One knee of our dancing spider has no pin. This part is both its hinge and its return spring, and only one is needed.

Datum: the knee's centre. On each side a leg segment begins with a round end, radius 5 mm, centred 5.2 mm away. Each segment has a slot 5.2 mm wide and 2.45 mm high. The slot's middle line passes 2.9 mm above the rounding's centre and dips into the segment at 16°. The slot opens 14 mm along that line and is 6.6 mm deep. An M2 cone-point screw crosses it at 16.6 mm.

The knee stands bent 40° from straight and works from 25 to 70°. At 40° it must be pushed open with about 10 N mm, against a tendon on the inner side. The round ends are hollow, 5.4 mm wide between their cheeks, and the bridge must arch over the place where they touch. Indoors, dry.

Opening moment at 40° means a spring formed straighter than it sits. I form it for a 20° knee, so it is flexed by 20°, or 0.35 rad.

Two leaves, 5 x 0.2 mm and about 41 mm long between the slots, give 2 x 190,000 x (5 x 0.2³ / 12) / 41 = 31 N mm per radian, or 10.8 N mm at 40°. Plastic leaves would creep under this constant load, so it is hard 301 stainless.

Both leaves come from one strip, 113.6 mm long, cut by laser and bent. It is folded double at one end and hemmed at the other, which holds the leaves 1.85 mm apart. The outer bow is formed to a 5.5 mm radius with the inner one concentric. Both run between the cheeks and arch over the place where the round ends touch.

The 5 mm tails lie in the slots. A 2.2 mm hole crosses all plies of each tail for the screw. It is drilled after forming, so the plies line up wherever the fold has landed.

CAD program (CadQuery, mm):

```python
"""Upper knee spring 40. A spring, flexed to the bend at which it sits. The origin lies between the cheeks, and the hem is toward the toe."""

import math
import cadquery as cq

DEPTH = 10
KNEE_GAP = 0.4
KNEE_PITCH = DEPTH + KNEE_GAP
LEAF, LEAF_WIDTH = 0.2, 5
HEM_RADIUS, HEM_GAP = 0.8, 0.05  # at the strip's open end a hem keeps the leaves apart
LEAF_GAP = 2 * HEM_RADIUS + LEAF + HEM_GAP
SLOTS = {"upper": (16, 2.9), "lower": (13, 1.9)}  # each knee's slots: their rise, and their height at the cheeks' centre, which lifts the bows over the cheeks
FLEX, TAIL, LAND = 14, 5, 0.5  # a leaf is free for FLEX inside each segment; its TAIL then lies in a slot
SPRING_SCREW_AT = FLEX + 2.6
SPRING_HOLE = 2.2
BOWS = {"Upper": 5.5, "Rear": 8, "Lower": 5}  # radius of the outer leaf; the inner is formed concentric with it. Rear is the upper knee of the last pair
SPRING_FORMS = {  # kind and the bend at which it sits: the knee's bend when free, and the length of a flank
    ("Upper", 40): (20, 18.1),
    ("Upper", 51): (30, 18.2),
    ("Upper", 62): (40, 18.4),
    ("Rear", 20): (26, 16.4),
    ("Rear", 37): (39, 16.3),
    ("Lower", 78): (50, 18.4),
    ("Lower", 94): (63, 18.9),
    ("Lower", 100): (66, 19.1),
    ("Lower", 107): (75, 19.6),
    ("Lower", 120): (81, 20),
}


def sin(degrees):
    return math.sin(math.radians(degrees))


def knee_of(form):
    return "lower" if form == "Lower" else "upper"


def slot(knee):
    """A spring's middle line at the cheeks' centre; X runs into the segment."""
    rise, height = SLOTS[knee]
    return cq.Location((0, 0, height), (0, 1, 0), rise)


def outer_slot(form, bend):
    """The slot on a knee's outer side, seen from between the cheeks."""
    return cq.Location((KNEE_PITCH / 2, 0, 0), (0, 1, 0), bend / 2) * slot(knee_of(form))


def spring_holes(form, bend):
    """Where the two set screws cross a spring's middle line; Z runs along them."""
    screw = outer_slot(form, bend) * cq.Location((SPRING_SCREW_AT, 0, 0))
    return [cq.Location((0, 0, 0), (0, 0, 1), end) * screw for end in (0, 180)]


def walk(place, length, turn):
    """The end of a straight or an arc that sets out from place along its X and turns toward its Z."""
    chord = 2 * length * sin(turn / 2) / math.radians(turn) if turn else length
    return place * cq.Location((0, 0, 0), (0, 1, 0), -turn / 2) * cq.Location((chord, 0, 0), (0, 1, 0), -turn / 2)


def leaf(form, bend, side):
    """The outer (side 1) or inner (-1) leaf from slot to slot, as runs: length, turn as it sits. Its flanks are straight as formed, and flex until it spans the knee."""
    (free, flank), (rise, _) = SPRING_FORMS[form, bend], SLOTS[knee_of(form)]
    formed, radius = free + 2 * rise, BOWS[form] - (side < 0) * (LEAF_GAP + LEAF)
    mouth = outer_slot(form, bend) * cq.Location((FLEX, 0, side * (LEAF_GAP + LEAF) / 2), (0, 1, 0), 180)
    low, high = -30, 30
    for _ in range(24):
        flexed = (low + high) / 2
        bow = (radius * math.radians(formed), bend + 2 * rise - 2 * flexed)
        crest = walk(walk(walk(mouth, flank, flexed), LAND, 0), bow[0] / 2, bow[1] / 2)
        low, high = (flexed, high) if crest.toTuple()[0][0] > 0 else (low, flexed)
    return [(length, side * turn) for length, turn in ((flank, flexed), (LAND, 0), bow, (LAND, 0), (flank, flexed))]


def strip(form, bend):
    """Where a spring's middle line starts, and its runs: the hem, the outer leaf, the fold, the inner leaf."""
    tail, hem, fold = (TAIL, 0), (math.pi * (HEM_RADIUS + LEAF / 2), 180), (math.pi * (LEAF_GAP + LEAF) / 2, 180)
    start = outer_slot(form, bend) * cq.Location((FLEX, 0, LEAF_GAP / 2 - 2 * HEM_RADIUS - LEAF / 2))
    return start, [tail, hem, tail, *leaf(form, bend, 1), tail, fold, tail, *leaf(form, bend, -1), tail]


def on_face(at, side):
    """The point on a face of the strip beside its middle line, in the XZ plane."""
    x, _, z = (at * cq.Location((0, 0, side * LEAF / 2))).toTuple()[0]
    return x, z


form = "Upper"
bend = 40

place, runs = strip(form, bend)

# out along one face of the strip, and back along the other
outline = cq.Workplane("XZ").moveTo(*on_face(place, -1))
passed = []
for length, turn in runs:
    start, middle, place = place, walk(place, length / 2, turn / 2), walk(place, length, turn)
    passed.append((start, middle, turn))
    if turn:
        outline = outline.threePointArc(on_face(middle, -1), on_face(place, -1))
    else:
        outline = outline.lineTo(*on_face(place, -1))
outline = outline.lineTo(*on_face(place, 1))
for start, middle, turn in reversed(passed):
    if turn:
        outline = outline.threePointArc(on_face(middle, 1), on_face(start, 1))
    else:
        outline = outline.lineTo(*on_face(start, 1))

spring = outline.close().extrude(LEAF_WIDTH / 2, both=True)
for hole in spring_holes(form, bend):
    spring = spring.cut(cq.Workplane(cq.Plane(hole)).circle(SPRING_HOLE / 2).extrude(LEAF_GAP, both=True))

result = spring
```
